Seal the joint between a cable receptacle and the top of a motor's rear housing against dust. The receptacle's flange is 28.55 mm square with 1.3 mm corner chamfers, and four M2.5 screws on a 23 mm square pull it down. In the middle of the joint a round metal land, 23 mm across and 0.4 mm high, touches the flange and carries the earth current. Nothing may creep between those two faces.

The seal therefore has exactly 0.4 mm of height when the screws are tight. It should not show beyond the flange. A second receptacle stands beside this one at 29.5 mm pitch. On the side away from it the housing top ends 13.8 mm from the receptacle's middle, with a 0.3 mm chamfer, so the flange overhangs the housing there by 0.45 mm. The housing top can reach about 100 °C. There are two on each motor: 2,400 a year.

The land fixes the clamped height, so the sheet only has to be thicker, and able to give way: 0.8 mm closed-cell silicone sponge, squeezed by half to 0.4 mm. Silicone stands the heat, and a steel-rule die cuts the outline and all the holes.

Solid silicone won't do, because it keeps its volume. Even a 0.5 mm sheet of it, cut to this shape, holds 167 mm³, where the clamped joint has room for 151 mm³ under the flange, round the land and the screws. The other 16 mm³ would be pressed out past the flange, up the screw holes or over the land. Sponge gives way into its own cells instead.

The outside is 28.25 mm square, 0.15 mm inside the flange on each side, with 2 mm corners that keep it behind the chamfers. The neighbouring gasket is 1.25 mm away.

The centre hole is 23.6 mm, which leaves 0.3 mm round the land. That keeps sponge out from under the metal contact, but not solid rubber. The ring is 2.3 mm wide in the middle of each side; on the overhanging side 1.7 mm of it bears on the housing. Four 2.7 mm holes pass the screws, with 1.3 mm of sponge left outside them, of which 0.7 mm bears on the overhanging side.

CAD program (build123d, mm):

```python
"""Receptacle gasket."""

from build123d import *

EDGE = 0.3
GASKET_T = 0.8  # closed-cell silicone sponge, free; the land stops it at 0.4
M25_CLEAR = 2.7
PLATE = 28.55
PLATE_PITCH = 23
PLATE_GASKET, PLATE_R = PLATE - 0.3, 2
LAND_D = 23


def corners(u, v):
    return [(u, v), (-u, v), (-u, -v), (u, -v)]


PLATE_HOLES = corners(PLATE_PITCH / 2, PLATE_PITCH / 2)

with BuildPart() as gasket:
    with BuildSketch():
        RectangleRounded(PLATE_GASKET, PLATE_GASKET, PLATE_R)
        Circle(LAND_D / 2 + EDGE, mode=Mode.SUBTRACT)
        with Locations(PLATE_HOLES):
            Circle(M25_CLEAR / 2, mode=Mode.SUBTRACT)
    extrude(amount=GASKET_T)

result = gasket.part
```
